Each of two steel enclosure doors has a coded magnet that must meet a safety switch edge to edge, 3 mm apart and in one plane. This part holds the magnet at the right height on the door.

Datum is the middle of the magnet's base. The magnet is 88 x 36 x 9 mm. Two M5 x 20 screws hold it, 72 mm apart, on a line 10 mm off the middle, away from the switch. The door's inner face lies 24.2 mm below the base and is 1.9 mm sheet. The half of the magnet that faces the switch must have no steel close under it, or the switch may not read it.

Load: a slammed door, nothing more. Two per machine, 60 a year.

I bridge the 24.2 mm with a small channel: a flat top for the magnet and two legs welded to the door. It is laser cut from 3.04 mm S235, folded, tapped, and powder-coated with the door.

The channel is 112 mm wide, so its legs stand 12 mm outside the magnet's ends. Under the top it is hollow, and the screws, which come 8 mm out below, have free room.

It is only 28 mm deep and ends at the magnet's middle line. So the rear half of the magnet rests on steel, with both screws in it, and the sensing half stands out into the air. The 3.04 mm sheet gives nearly four turns of M5 thread, enough for a magnet of about 50 g, and no loose nuts are needed inside the door. The door's own 1.9 mm sheet would leave little more than two turns.

The model, in FreeCAD:

```python
"""Magnet bridge."""

import FreeCAD as App
import Part
from FreeCAD import Vector

SHEET = 1.9
TRAY = 3.04
LEAF_DEPTH = 20
LEAF_SEAL_GAP = 4.2
LEAF_STOP_FACE = SHEET - LEAF_DEPTH - LEAF_SEAL_GAP
SENSOR_SIZE = (88, 36, 9)
MAGNET_BRIDGE, MAGNET_BRIDGE_Y = (112, SHEET - LEAF_STOP_FACE), (-28, 0)  # width, height
SCREW_D, SCREW_LENGTH = 5, 20
MAGNET_SCREWS = [Vector(x, -10, SENSOR_SIZE[2]) for x in (-36, 36)]


def rod(d, z, at):
    """A cylinder between two heights, at each of the places."""
    return [Part.makeCylinder(d / 2, max(z) - min(z), place + Vector(0, 0, min(z))) for place in at]


def round_bends(shape, x, y, z, radius):
    """Rounds the two edges along y at -x and x, at height z."""
    middles = [Vector(side, sum(y) / 2, z) for side in (-x, x)]
    edges = [e for e in shape.Edges if any(e.CenterOfMass.distanceToPoint(m) < 1e-4 for m in middles)]
    return shape.makeFillet(radius, edges)


def leaf_bridge(size, y, screws):
    """A tapped channel whose legs are welded into a leaf."""
    width, height = size
    depth = y[1] - y[0]
    bridge = Part.makeBox(width, depth, height, Vector(-width / 2, y[0], -height))
    # the gap between the legs runs out past the open sides
    gap = Part.makeBox(width - 2 * TRAY, depth + 2, height - TRAY + 1, Vector(TRAY - width / 2, y[0] - 1, -height - 1))
    bridge = bridge.cut(gap)
    # the inside radius of a bend is one thickness
    bridge = round_bends(bridge, width / 2 - TRAY, y, -TRAY, TRAY)
    bridge = round_bends(bridge, width / 2, y, 0, 2 * TRAY)
    return bridge.cut(rod(SCREW_D, (-SCREW_LENGTH, 0), screws))


def make_magnet_bridge():
    """Lifts a magnet into the plane of its switch."""
    return leaf_bridge(MAGNET_BRIDGE, MAGNET_BRIDGE_Y, MAGNET_SCREWS)


result = make_magnet_bridge()
Part.show(result)
```
